This piece ties the two front corners of a spraying drone's frame together and carries the nose electronics. Datum: aircraft centreline; x to the right, y forward from the aircraft's centre, z from the frame's mid-height.

- Corner blocks: faces at y 262, from z −46 to +35, M6 threads each side at x 148 and 164, z ±11 and ±23.
- Each arm bends the joint with up to 197 N m in the plane of those faces.
- Cable grommets: 33 × 42 mm openings at x ±120.5, z 0.
- Deck on top, z +35: M3 threads at (±105, 273).
- Floor, underside z −35: M4 clearance at (±36, 336), (±104, 336), (±143, 289); M3 clearance at (±128, 338); M3 threads at (±42, 294), (−56, 312), (−100, 312); 14 mm grommets at (10, 332), (62, 332).
- Nose cover inside: y 370, or 389 within 64 mm of the centreline; its corners slant from (±165, 370) to (±206, 290).
- Splashed with spray; hands lift the aircraft under the floor; 3,000 a year.

The piece needs an upright face for the corners, a wide floor and a narrow seat for the deck. One folded channel gives all three, so it is laser-cut and bent from 3 mm 5052, which bends without cracking at a 3 mm inside radius, and then anodised.

The web is 70 mm high. The cable windows leave only 14 mm of it above and below, so that is the weak section. There, 197 N m over about 63 mm between the chords is 3.1 kN. The top strip and its 20 mm lip leave about 78 mm² beside the deck's thread, or 40 MPa.

Eight M6 screws a side share the moment, and the outer ones carry about 1.5 kN each. The floor is 344 mm wide and reaches y 366, with a tongue to 385 at the middle, which leaves 4 mm to the cover. The small M3 threads are cut straight into the sheet. The M6 holes at z ±23 end only 2.7 mm from the bends, and the deck's threads under 4 mm, where folding would pull them out of round, so these are drilled after it.

The floor's edges are broken by 0.3 mm on the underside, before anodising; at the channel's two ends the break runs on round the bends, along the outside of the web and the deck's seat. Sharp as the laser leaves them, they would cut a hand that lifts the aircraft there.

CAD program (CadQuery, mm):

```python
"""Front frame box. x points to the right and y forward, but the frame's mid-height is z = 478.

The places of the modules, posts, grommets and their screws are listed with the nose toward -y, and are turned to +y as the holes are cut.
"""

import cadquery as cq

CLEAR = {3: 3.4, 4: 4.5, 5: 5.5, 6: 6.6}
BOTH = (1, -1)


def four(x, y):
    return [(a * x, b * y) for a in BOTH for b in BOTH]


def paired(half):
    """Points on the +x side, and then their mirror images in the order that closes an outline."""
    return [*half, *((-p[0], *p[1:]) for p in reversed(half))]


ARM_Z = 478
RAIL_H = 70
FRAME_TOP = ARM_Z + RAIL_H / 2
FRAME_LOW = ARM_Z - RAIL_H / 2
SHEET, BEND_R, BOX_Y, BOX_X, BOX_LIP = 3, 3, 262, 172, 282  # frame boxes
FLOOR_Z = FRAME_LOW + SHEET
NOSE_FLOOR = [(BOX_X, 250), (BOX_X, 348, 8), (162, 366, 4), (60, 366, 8), (60, 385, 4)]
EDGE_BREAK = 0.3  # under the floor, where a hand lifts the aircraft
BOX_SCREWS = [(156 + x, ARM_Z + z) for x, z in four(8, 23) + four(8, 11)]
WINDOW_X, WINDOW = 120.5, (33, 42, 5)
DECK_Z = FRAME_TOP + SHEET
GROMMET_D = 14
FLOOR_HOLES = [(-10, -332), (-62, -332)]
BRACKET_SCREWS = [(36, -336), (-36, -336)]
MODULES = {"Flight controller": (0, -296, DECK_Z, 72, 48, 18), "Radio": (-104, -304, DECK_Z, 66, 46, 20), "RTK receiver": (104, -298, DECK_Z, 50, 34, 16),
           "CAN hub": (0, -294, FLOOR_Z, 76, 36, 24), "Power module": (78, -312, FLOOR_Z, 36, 34, 24)}  # x, y, z, length, width, height
NOSE_POSTS, DECK_SCREWS = paired([(104, -336), (143, -289)]), paired([(105, -273), (128, -338)])  # the cover stands on posts, screwed from under the floor


def prism(corners, start, end):
    """Extrudes an outline through corners (x, y) or (x, y, radius) from z = start to z = end."""
    solid = cq.Workplane("XY", origin=(0, 0, start)).polyline([c[:2] for c in corners]).close().extrude(end - start)
    for x, y, radius in (c for c in corners if len(c) > 2):
        solid = solid.edges(cq.selectors.NearestToPointSelector((x, y, (start + end) / 2))).fillet(radius)
    return solid


def frame_box(floor):
    """A channel across the frame, open toward +y, with a window for the cables at each end."""
    channel = (
        cq.Workplane("YZ", origin=(-BOX_X, 0, 0))
        .polyline([(400, FRAME_LOW), (BOX_Y, FRAME_LOW), (BOX_Y, FRAME_TOP), (BOX_LIP, FRAME_TOP), (BOX_LIP, FRAME_TOP - SHEET),
                   (BOX_Y + SHEET, FRAME_TOP - SHEET), (BOX_Y + SHEET, FLOOR_Z), (400, FLOOR_Z)])
        .close()
        .extrude(2 * BOX_X)
        .edges("|X").edges(">>Y[1]").fillet(BEND_R)
        .edges("|X").edges("<Y").fillet(BEND_R + SHEET)
    )
    web = cq.Workplane("XZ", origin=(0, BOX_Y, 0))
    length, height, radius = WINDOW
    windows = web.pushPoints(paired([(WINDOW_X, ARM_Z)])).rect(length, height).extrude(-SHEET).edges("|Y").fillet(radius)
    screws = web.pushPoints(paired(BOX_SCREWS)).circle(CLEAR[6] / 2).extrude(-SHEET)
    return channel.intersect(prism(paired(floor), FRAME_LOW, FRAME_TOP)).cut(windows).cut(screws)


def module_screws(name):
    x, y, z, length = MODULES[name][:4]
    return [(x + s * (length / 2 + 4), y) for s in BOTH]


def holes(d, places, top):
    """Drills for the sheet whose upper face is at z = top."""
    return cq.Workplane("XY", origin=(0, 0, top)).pushPoints([(-x, -y) for x, y in places]).circle(d / 2).extrude(-SHEET)


box = frame_box(NOSE_FLOOR)
box = box.faces("<Z").edges("not <Y").chamfer(EDGE_BREAK)  # all but the line where the bend begins; at the channel's ends it runs on round both bends

lip_screws = [p for p in DECK_SCREWS if -p[1] < BOX_LIP]
floor_screws = [p for p in DECK_SCREWS if -p[1] >= BOX_LIP]
box = box.cut(holes(3, lip_screws, FRAME_TOP)).cut(holes(CLEAR[3], floor_screws, FLOOR_Z))
for d, places in ((GROMMET_D, FLOOR_HOLES), (CLEAR[4], BRACKET_SCREWS + NOSE_POSTS), (3, module_screws("CAN hub") + module_screws("Power module"))):
    box = box.cut(holes(d, places, FLOOR_Z))

result = box
```
